Middle shell of a toy's controller: cells below, board above.

Datum: centre of the underside, x rearward. The footprint is 63.8 x 31.8 mm. A door fills the lowest 3.2 mm; its three tabs, 5 x 1.2 mm, hook into the rear at y 0 and ±8, 2.0 to 3.2 up. Its M2 screw, at x -24, pulls with 33 N in a 3 x 4 mm brass insert from 6.2 up.

Two AA cells (up to 14.5 x 50.5) lie side by side, 10.6 up, with spring contacts at both ends. Two contacts rise to the board, 60.8 x 28.8 mm, which lies at 25.8 under a lid held by two 2 mm screws at x -18 and 12. The lid's edge lies at 25.8, and at 24.8 behind x 9. A light window takes the front above 21.8. Four 6.2 mm buttons sit 22.55 up: at x 12.5 and 20.7 on one side, 20.7 on the other, and mid-rear.

Standard pins enter each side at x -12, -4 and 4, 22 up, and at -28, 13.8 up; two enter the front at y ±4, 13.8 up. 100,000 a year.

The cells set the plan. Between walls of 1.2 mm lies a bay 53.6 mm long and 29.4 wide at its mouth, so two of the thickest cells fit with little play, and about 3 mm of length remains for the contacts. I mould the shell in ABS, with slides for the four sides.

A 1.2 mm deck at 18 mm parts cells from board and has narrow ways for the contacts. Ribs at the bay's ends stop a cell in a knock, before it can crush a spring. The cells lie head to tail, which a bare bay wouldn't tell, and a toy needs its polarity marked. So + and -, and "1.5 V AA", are sunk 0.3 mm into the deck's underside, 3 mm high: + in front at y -7.3, and at the rear at y 7.3. The deck keeps 0.9 mm over them.

Each pin hole is 7.0 mm deep and ends in a room for the barb, cored from above, since a side slide can't form it. The 2.0 mm deep pocket over the front holes is cored from above too, so it widens upward, by 0.02 mm a side; if it narrowed by as much, it would hold on to its core. The block round the high side holes rises to 25.8 mm and doubles as the board's ledge.

The rear wall runs down behind the door, with three slots for its tabs that open outward for the slide. The screw's insert sits in its own boss in the bay's front wall. Its hole is cored 2.7 mm wide, so the knurl of the 3 mm insert melts 0.15 mm into the plastic all round. In a hole as wide as the insert it would have no plastic to melt into and wouldn't hold the 33 N. Openings for window and buttons reach the upper rim, so those parts drop in before the lid closes them.

The model, in build123d:

```python
"""Hub body."""

from math import radians, tan
from build123d import *

PITCH = 8
PLATE = 3.2
GAP = 0.2
WIDTH = PITCH - GAP
ROOF = 1.2
DRAFT = 0.55
HOLE_D = 4.9
HOLE_BOSS = 6.8
RECESS_D, RECESS = 6.2, 0.8
GRIP, BARB_ROOM, BARB_SLOT = WIDTH - RECESS, 5.7, 1.0  # a blind pin hole ends in a room in which the barb opens
CLEAR_D = 2.3
BOSS_D = 4.2
HUB_L = 63.8
HUB_W = 31.8
HUB_R = 3
HUB_WALL = 1.2
HUB_RIM, HUB_REAR_RIM, HUB_STEP_X = 25.8, 24.8, 8
BAY_FRONT, BAY_REAR, BAY_TOP = -22.9, HUB_L / 2 - HUB_WALL, 18  # two AA cells, 14.5 x 50.5 at most
DECK = BAY_TOP + HUB_WALL
CELL_Y = 7.3
CELL_Z = 10.6
HIGH_HOLES, HIGH_HOLE_Z, LOW_HOLE_X, LOW_HOLE_Z = (-12, -4, 4), 22, -28, 13.8
WINDOW_Z = 21.8
WINDOW_TOP_X = -16
WINDOW_FOOT_X = -22
BUTTON_HOLE = 6.5
BUTTON_Z = HUB_RIM - BUTTON_HOLE / 2
BUTTONS = [(12.5, -HUB_W / 2, 0), (20.7, -HUB_W / 2, 0), (20.7, HUB_W / 2, 180), (HUB_L / 2, 0, 90)]  # forward, reverse, pause, power
HUB_POSTS, DOOR_SCREW_X, LEDGE_Y = (-18, 12), -24, 6.9
TURRET_D, INSERT_Z, INSERT_HOLE, INSERT_L = 4.4, 6.2, 2.7, 4  # the insert is 3 wide, and its knurl melts into the hole's wall
MARK = 0.3  # depth of the marks over the cells
STRIP = 0.25
CONTACT_W = 10
TAIL_Y = 10.9
STEM_W = 2.8
STEM_WAY = 0.4
BRIDGE_W = 2 * CELL_Y + CONTACT_W
BRIDGE_TAB_Y = 10.7
CELL_STOPS, STOP_W = (1.3, 2.3), 2.6  # how far a rib reaches toward a cell's flat end and toward its shoulder
HEEL_W, DOOR_TABS, DOOR_TAB_W = HUB_W - 2 * HUB_R, (-PITCH, 0, PITCH), 5  # the door's tabs lie in slots of the rear wall, which open outward for the mould's slide
UP = (Align.CENTER, Align.CENTER, Align.MIN)
ALONG_Y = (90, 0, 0)
CUT = Mode.SUBTRACT


def span(studs):
    return studs * PITCH - GAP


def lean(height):
    return height * tan(radians(DRAFT))


def block(x0, x1, y0, y1, z0, z1, mode=Mode.ADD):
    with Locations(((x0 + x1) / 2, (y0 + y1) / 2, (z0 + z1) / 2)):
        Box(abs(x1 - x0), abs(y1 - y0), abs(z1 - z0), mode=mode)


def turned(*corners):
    """A solid of revolution about z through corners (radius, height)."""
    with BuildPart() as solid:
        with BuildSketch(Plane.XZ):
            Polygon(*corners, align=None)
        revolve(axis=Axis.Z)
    return solid.part


def side_view(*corners):
    with BuildSketch(Plane.XZ) as view:
        Polygon(*corners, align=None)
    return view.sketch


def drafted(length, width, height, radius=0):
    with BuildPart() as solid:
        with BuildSketch():
            RectangleRounded(length, width, radius) if radius else Rectangle(length, width)
        extrude(amount=height, taper=DRAFT)
    return solid.part


def pin_hole(length=WIDTH, far_recess=True, draft=False):
    """Standard pin hole along z, with the recesses that take a pin's collar and barb."""
    r, big, end = HOLE_D / 2, RECESS_D / 2, length / 2
    near = [(0, end), (big + draft * lean(RECESS), end), (big, end - RECESS), (r + draft * lean(end), end - RECESS)]
    far = [(radius, -z) for radius, z in near[::-1]] if far_recess else [(r, -end), (0, -end)]
    return turned(*near, *[(r, 0)] * draft, *far)


def boss(height, diameter=BOSS_D):
    return turned((0, 0), (diameter / 2, 0), (diameter / 2 + lean(height), height), (0, height))


def barb_room(rise):
    """Room behind a blind pin hole that runs along y through the origin; it is cored from rise above"""
    r, corner, slim = BARB_ROOM / 2, BARB_ROOM / 2 * tan(radians(22.5)), lean(rise + BARB_ROOM / 2)
    with BuildPart() as pocket:
        with Locations(Location((0, 0, rise), (180, 0, 0))):
            add(drafted(BARB_ROOM + 2 * slim, BARB_SLOT + 2 * slim, rise + r))
        for sign in (-1, 1):
            extrude(side_view((sign * corner, -r), (sign * BARB_ROOM, -r), (sign * BARB_ROOM, r - corner)), BARB_ROOM, both=True, mode=CUT)
    return pocket.part


def hub_outline(z, inset=0):
    with BuildSketch(Plane.XY.offset(z)) as outline:
        RectangleRounded(HUB_L - 2 * inset, HUB_W - 2 * inset, max(HUB_R - inset, 0.5))
    return outline.sketch


def rear_step(less=0):
    """Side view of the band in which the lid reaches lower than in front."""
    drop = HUB_RIM - HUB_REAR_RIM
    return side_view((HUB_STEP_X + less, HUB_RIM), (HUB_STEP_X + drop + less, HUB_REAR_RIM), (HUB_L, HUB_REAR_RIM), (HUB_L, HUB_RIM))


def window_view(less=0):
    return side_view((-HUB_L, HUB_RIM), (-HUB_L, WINDOW_Z), (WINDOW_FOOT_X - less, WINDOW_Z), (WINDOW_TOP_X - less, HUB_RIM))


def button_places():
    """Each frame lies in the wall's outer face, y pointing inward."""
    return [Location((x, y, BUTTON_Z), turn) for x, y, turn in BUTTONS]


def button_openings():
    with Locations(*button_places()):
        Box(BUTTON_HOLE, 2 * HUB_WALL + GAP, BUTTON_HOLE, mode=CUT)


def hub_holes():
    """A frame on the mouth of each pin hole, y pointing inward."""
    sides = [Location((x, sign * HUB_W / 2, z), 90 + 90 * sign) for sign in (-1, 1) for x, z in [*[(x, HIGH_HOLE_Z) for x in HIGH_HOLES], (LOW_HOLE_X, LOW_HOLE_Z)]]
    return sides + [Location((-HUB_L / 2, sign * PITCH / 2, LOW_HOLE_Z), -90) for sign in (-1, 1)]


def hub_barb_rooms():
    return [hole * Pos(0, GRIP + BARB_SLOT / 2, 0) * barb_room(HUB_RIM - hole.position.Z) for hole in hub_holes()]


def stem_ways():
    """Each overlaps the bay by a narrow gap, through which a terminal's stem rises"""
    return [Pos(CONTACT_X + STEM_WAY - 0.55, y, BAY_TOP) * Box(1.1, STEM_W + GAP, PLATE, align=UP, mode=Mode.PRIVATE) for _, y in contact_tails()]


CONTACT_X = BAY_FRONT + lean(BAY_TOP - PLATE) + 0.02


def contact_tails():
    return [(CONTACT_X + STRIP / 2, sign * TAIL_Y) for sign in (-1, 1)]


def cell_marks():
    """Marks on the deck's underside, as read from below with the front at the left; in this view y runs the other way."""
    one = (0.5, 0), (1, 0), (1, 3), (0.5, 3), (0, 2.5), (0, 2), (0.5, 2.4)
    five = (0, 0), (2, 0), (2, 1.75), (0.5, 1.75), (0.5, 2.5), (2, 2.5), (2, 3), (0, 3), (0, 1.25), (1.5, 1.25), (1.5, 0.5), (0, 0.5)
    v = (0, 3), (0.75, 0), (1.25, 0), (2, 3), (1.5, 3), (1, 1), (0.5, 3)
    a = [(x, 3 - y) for x, y in v[::-1]]
    with BuildSketch(Plane((0, 0, BAY_TOP), (1, 0, 0), (0, 0, -1))) as marks:
        for x, sign in ((BAY_FRONT + 5, 1), (BAY_REAR - 5, -1)):
            with Locations((x, CELL_Y), (x, -CELL_Y)):
                Rectangle(3, 0.5)
            with Locations((x, sign * CELL_Y)):  # turns this - into a +
                Rectangle(0.5, 3)
        for x, corners in ((-10, one), (-7.5, five), (-4, v), (-0.5, a), (2, a)):  # 1.5 V AA
            with Locations((x, -1.5)):
                Polygon(*corners, align=None)
        with Locations((-8.25, -1.25)):  # its point
            Rectangle(0.5, 0.5)
        with Locations((0.5, -0.75), (3, -0.75)):  # the bars of its two letters A
            Rectangle(1, 0.5)
    return marks.sketch


front, side, inner = -HUB_L / 2, HUB_W / 2, HUB_W / 2 - HUB_WALL
hole_low, hole_high = LOW_HOLE_Z - WIDTH / 2, LOW_HOLE_Z + HOLE_BOSS / 2
chamber = (front + HUB_WALL + BAY_FRONT - HUB_WALL) / 2, BAY_FRONT - front - 2 * HUB_WALL
with BuildPart() as piece:
    extrude(hub_outline(PLATE), HUB_RIM - PLATE)
    with Locations((LOW_HOLE_X, 0, LOW_HOLE_Z)):  # rings of the low holes, proud of the corners
        Cylinder(WIDTH / 2 - 0.1, HUB_W - 0.1, rotation=ALONG_Y)
    with Locations(((BAY_FRONT + BAY_REAR) / 2, 0, PLATE)):  # cell bay
        add(drafted(BAY_REAR - BAY_FRONT, 2 * inner, BAY_TOP - PLATE, 1.5), mode=CUT)
    extrude(hub_outline(HUB_RIM, HUB_WALL), DECK - HUB_RIM, taper=DRAFT, mode=CUT)
    with Locations((chamber[0], 0, PLATE)):  # cores below and above the front holes
        add(drafted(chamber[1], 2 * inner, hole_low - PLATE, 1.8), mode=CUT)
    with Locations(Location((chamber[0], 0, DECK), (180, 0, 0))):  # this core comes from above, so its pocket widens upward
        add(drafted(chamber[1] - 0.4, 2 * inner - 0.4, DECK - hole_high, 1.8), mode=CUT)
    with Locations((DOOR_SCREW_X, 0, PLATE)):  # the door's turret bears on the insert in its boss
        Box(TURRET_D, TURRET_D + 2 * GAP, INSERT_Z - PLATE, align=UP, mode=CUT)
    with Locations((DOOR_SCREW_X, 0, INSERT_Z)):
        add(boss(BAY_TOP - INSERT_Z, TURRET_D + GAP))
        Cylinder(INSERT_HOLE / 2, INSERT_L + 0.6, align=UP, mode=CUT)
    for sign in (-1, 1):
        with Locations((HIGH_HOLES[1], sign * (LEDGE_Y + side - 0.5) / 2, DECK)):  # the block round the high holes is the board's ledge
            add(drafted(span(3) - 0.4, side - 0.5 - LEDGE_Y, HUB_RIM - DECK))
        with Locations((BAY_REAR - 0.7, sign * (BRIDGE_TAB_Y - 1), BAY_TOP)):  # the bridge's barbs catch over these
            Box(1.1, 2 + GAP, 2 * PLATE, mode=CUT)
        for wall, inward, reach in zip((BAY_FRONT, BAY_REAR), (1, -1), CELL_STOPS[::sign]):  # a knock ends on these ribs
            with BuildPart():
                with Locations(Location((wall, sign * (BRIDGE_W / 2 + 0.15 + STOP_W / 2), BAY_TOP), (180, 0, 0))):
                    add(drafted(2 * (reach + lean(BAY_TOP - CELL_Z)), STOP_W, BAY_TOP - PLATE))
                ramp = side_view((wall, PLATE + 1), (wall + inward * PITCH, BAY_TOP), (wall, BAY_TOP))
                extrude(ramp, HUB_W, both=True, mode=Mode.INTERSECT)
    with Locations(*hub_holes()), Locations((0, GRIP / 2, 0)):
        add(pin_hole(GRIP, False), rotation=ALONG_Y, mode=CUT)
    add(hub_barb_rooms() + stem_ways(), mode=CUT)
    extrude(cell_marks(), MARK, both=True, mode=CUT)
    block(BAY_REAR, HUB_L / 2, -HEEL_W / 2, HEEL_W / 2, 0, PLATE)  # the rear wall runs down behind the door
    with Locations(*[(HUB_L / 2, y, PLATE - ROOF / 2) for y in DOOR_TABS]):
        Box(3 * HUB_WALL, DOOR_TAB_W + GAP, ROOF + GAP, mode=CUT)
    with Locations(*[(x, 0, DECK) for x in HUB_POSTS]):
        Hole(CLEAR_D / 2, HUB_WALL)
    extrude(rear_step(), HUB_W, both=True, mode=CUT)
    extrude(window_view(), HUB_W, both=True, mode=CUT)
    button_openings()

result = piece.part
```
